Our larger joint drives have their cable running through a turning tube in the middle of the driver board. Design the piece that holds the cable where it comes out, so that the twist stays in the tube and never reaches the plug.

Heights are from the board's surface. The board has a 21 mm hole. In it turns the tube, 12 mm bore and 14 mm outside, with a 19 mm magnet ring round it; both end 0.4 mm above the board. The tube turns up to 170° either way. The cable is a loose bundle of PTFE wires, up to 5.4 mm across, and it leaves to one side toward its socket. In the waist, a 7.6 mm bundle goes straight on instead. A cap's top lies 12 mm up, with an opening over tube and socket.

The wires must not rub on the tube's end. Quantity: 750 a year.

This is a small ring with a curved lip and slots, lightly loaded and next to live copper. Printed PA12 insulates, and needs no mould.

The ring stands on the board just outside the hole, 21 mm inside and 23 outside, with a 1 mm wall. It is 3 mm high. From its top, a roof slopes inward to a lip rounded to 0.7 mm radius.

The lip's mouth is 11.6 mm, slightly smaller than the tube's 12 mm bore. So the wires bend over nylon, vapour-smoothed after printing, and not over the turning edge. The ring is glued to the board where its lip, seen from above, hides that edge all round. The lip's underside is 0.9 mm above the board, 0.5 mm clear of tube and magnet.

On the side where the cable leaves, two slots of 1.8 x 2.8 mm leave a 2.2 mm bar between them. Flat lacing tape, at most 0.5 mm thick, goes round bar and bundle, and the plug beyond it stays still. A common 2.5 mm cable tie won't do: it is about 1.1 mm thick, and the bar's underside comes down to 0.9 mm above the turning magnet.

CAD program (CadQuery, mm):

```python
"""Cable guide large. Stands on the board over the turning tube's end. The cable is tied to its bar, and bends over its round lip."""

import math
import cadquery as cq

GUIDE_HIGH = 3
bore = 12
output_ring = 19
onward = 150  # angle of the socket on the board

foot, lip = output_ring / 2 + 1, bore / 2 + 0.5
lip_high, lip_radius = 1.6, 0.7


def tangent_point(u, v, side):
    """Where a line from (u, v) touches the round lip; side is 1 for above, -1 for below."""
    du, dv = u - lip, v - lip_high
    angle = math.atan2(dv, du) + side * math.acos(lip_radius / math.hypot(du, dv))
    return lip + lip_radius * math.cos(angle), lip_high + lip_radius * math.sin(angle)


guide = (
    cq.Workplane("XZ")
    .moveTo(foot, 0)
    .lineTo(foot + 1, 0)
    .lineTo(foot + 1, GUIDE_HIGH)
    .lineTo(foot - 1, GUIDE_HIGH)
    .lineTo(*tangent_point(foot - 1, GUIDE_HIGH, 1))
    .tangentArcPoint(tangent_point(foot - 2, 1.8, -1), relative=False)
    .lineTo(foot - 2, 1.8)
    .lineTo(foot, 1.8)
    .close()
    .revolve(360, (0, 0, 0), (0, 1, 0))
)

# two slots for the cable tie, with the bar between them
slots = (
    cq.Workplane("XY")
    .pushPoints([(foot - 1.7, s * 2) for s in (-1, 1)])
    .rect(2.8, 1.8)
    .extrude(GUIDE_HIGH)
    .rotate((0, 0, 0), (0, 0, 1), onward)
)

result = guide.cut(slots)
```
